An ultrasonic module has to look straight ahead from the nose of a small robot, and this part holds it upright. Datum: robot centreline and ground, (x right, z up), mm.

The module weighs 9 g. Two round cans, 16 in diameter and 12 deep, stand forward from its 46 x 20 board, with centres at (±13, 26). It is pushed in from behind and should stay without tools or glue. A crystal on the board's face, above z 31 in the middle, needs to stay clear.

The part stands on a floor plate whose top is at z 12 and which is 24 wide here. An M3 x 12 screw comes up through that plate at x 0. Two keepers, 3 thick, at x ±7, cross under this part up to z 15, and it locks them down.

Classroom knocks and dust; 3,000 a year.

Gripping two cans in a plane calls for a profile, not a housing: 3 mm acrylic, laser cut.

Each can sits in a 16.2 bore that embraces it by about 210 degrees. The outer side stops at can-centre height and leaves a slim horn that can flex. Three nibs in each seat reach 0.1 inside the can's surface. The one on the horn presses the can against the other two, so the grip comes from bending and not from a tight hole, which would crack. The seat wall is 2.5.

The top edge ends at z 30.2, below the crystal.

The foot is 22 wide and stands on the floor plate. Two notches pass 0.2 above the keepers, so the plate rests on its feet and not on them. One M3 screw from below, with its nut in a cross slot, holds the whole group.

The part in CadQuery (millimetres):

```python
"""Sensor plate, drawn flat: x is the brief's x, y is its z (height above the ground), and z runs through the thickness."""

import math

import cadquery as cq

T = 3                       # of every plate
PLAY = 0.2                  # of a can in its bore, and of a notch over its keeper
M3_HOLE = 3.2
NUT_SEAT, NUT_SLOT, SCREW_SLOT = 6, (5.7, 2.6), 9.6  # cross slot for an ISO 4032 M3 nut on an M3 x 12 screw
NIB_R, NIB_BITE = 0.5, 0.1  # nibs in a seat, which grip a sensor can
BASE_Z = 9
TONGUE_W = 24
SENSOR_Z = 26
CAN_D = 16
CAN_PITCH = 26
SEAT_WALL = 2.6
SEAT_NIBS = (-8, -105, 157)  # degrees round the right can: the nib on the springy horn presses it against the other two
KEEPERS = (7, -7)
KEEPER_LAP = 15


def both_sides(half):
    """The corners of a right half, followed by those of its mirror image."""
    return half + [(-x, y) for x, y in reversed(half)]


def nut_slot():
    """The cross slot for a screw that enters an edge from +x. The nut slips in freely, and the slot keeps it from turning."""
    screw = cq.Workplane("XY").center(-SCREW_SLOT / 2, 0).rect(SCREW_SLOT, M3_HOLE).extrude(T)
    nut = cq.Workplane("XY").center(-NUT_SEAT - NUT_SLOT[1] / 2, 0).rect(NUT_SLOT[1], NUT_SLOT[0]).extrude(T)
    return screw.union(nut)


foot, seat = BASE_Z + T, CAN_D / 2 + SEAT_WALL
cans = both_sides([(CAN_PITCH / 2, SENSOR_Z)])

plate = cq.Workplane("XY").pushPoints(cans).circle(seat).extrude(T)
tongue = both_sides([(TONGUE_W / 2 - 1, foot), (TONGUE_W / 2 - 1, SENSOR_Z + 5)])
plate = plate.union(cq.Workplane("XY").polyline(tongue).close().extrude(T))

# each seat embraces more than half of its can, and stays below the module's top edge
limits = both_sides([(CAN_PITCH, foot), (CAN_PITCH, SENSOR_Z), (CAN_PITCH / 2, SENSOR_Z), (CAN_PITCH / 2, SENSOR_Z + 4.2)])
plate = plate.intersect(cq.Workplane("XY").polyline(limits).close().extrude(T))
plate = plate.cut(cq.Workplane("XY").pushPoints(cans).circle((CAN_D + PLAY) / 2).extrude(T))

nib_reach = CAN_D / 2 - NIB_BITE + NIB_R
nibs = [
    (CAN_PITCH / 2 + nib_reach * math.cos(math.radians(a)), SENSOR_Z + nib_reach * math.sin(math.radians(a)))
    for a in SEAT_NIBS
]
plate = plate.union(cq.Workplane("XY").pushPoints(both_sides(nibs)).circle(NIB_R).extrude(T))

# clear of the keepers, so that the plate stands on its feet
notches = (
    cq.Workplane("XY")
    .pushPoints([(x, foot) for x in KEEPERS])
    .rect(T + PLAY, 2 * (KEEPER_LAP + PLAY - foot))
    .extrude(T)
)
plate = plate.cut(notches)
plate = plate.cut(nut_slot().rotate((0, 0, 0), (0, 0, 1), -90).translate((0, foot, 0)))

result = plate
```
